Two arms of 24 x 4 mm aluminium tube cross under a rollator's seat and turn on a bolt through both. Your piece goes on the front and rear faces of each arm at that bolt. It makes up for the metal that the bolt's hole removes and gives the washers a flat seat.

Datum: the crossing of arm axis and bolt axis, at right angles. The bolt's shoulder is 12 mm thick and 60 mm long. It holds both arms with their pads, a 2.5 mm friction washer between them and a 0.5 mm wave washer at the end. The friction washer is 24 mm across. The arm is straight for 34 mm each way from the datum.

A sitter bends the arm fore and aft with up to 119 N m here. The joint is greased and turns at every folding. We need 80,000 a year, four to a walker.

The bolt's hole runs fore and aft, so it cuts the tube just where this bending is highest. The section modulus falls from about 1,090 to 380 mm³, and 119 N m would then give some 310 MPa, over the yield of 6061-T6.

The pad is a saddle, 22 mm wide, hollowed to the tube's 24 mm and flat outside. With one on each face the modulus is about 1,300 mm³ and the stress about 90 MPa. It is 48 mm long, within the arm's straight part.

The bolt's length fixes the thickness: (60 − 3) / 2 = 28.5 mm for an arm with both pads, so 2.25 mm over the tube's crown.

It is extruded in the arm's own alloy, sawn and welded on, all in temper T4. The arm with its pads is then aged to T6, 8 h at 175 °C. Left as welded, the metal beside the welds would yield at some 110 MPa, and the bare tube at the pad's ends sees up to 119,000 / 1,090 = 109 MPa. The 12.1 mm bore is drilled through pads and arm together afterwards, so that it lines up, and is masked from the paint.

The part in FreeCAD (millimetres):

```python
"""Cross pad. Welded on both faces of each arm: makes up for the centre bolt's hole, and gives its washers a flat seat"""

import FreeCAD as App
import Part
from FreeCAD import Vector

ARM_D = 24
CROSS_PAD_L = 48
CROSS_PAD_W = 22
CROSS_T = 28.5
CENTRE_BOLT = (12, 60, 10, 16, 18, 9)

# The half turn keeps the cylinder's seam out of the pad
arm = Part.makeCylinder(ARM_D / 2, 2 * CROSS_PAD_L, Vector(0, 0, -CROSS_PAD_L))
arm = arm.rotated(Vector(0, 0, 0), Vector(0, 0, 1), 180)
bolt_hole = Part.makeCylinder(CENTRE_BOLT[0] / 2 + 0.05, CROSS_T, Vector(0, 0, 0), Vector(1, 0, 0))

x_in = ARM_D / 2 - 5
x_out = CROSS_T / 2
pad = Part.makeBox(
    x_out - x_in, CROSS_PAD_W, CROSS_PAD_L, Vector(x_in, -CROSS_PAD_W / 2, -CROSS_PAD_L / 2)
)
outer = [e for e in pad.Edges if e.BoundBox.ZLength > 1 and e.BoundBox.XMin > x_out - 0.01]
pad = pad.makeFillet(2, outer)
inner = [e for e in pad.Edges if e.BoundBox.ZLength > 1 and e.BoundBox.XMax < x_in + 0.01]
pad = pad.makeFillet(0.5, inner)
pad = pad.cut(arm).cut(bolt_hole)

result = pad
Part.show(result)
```
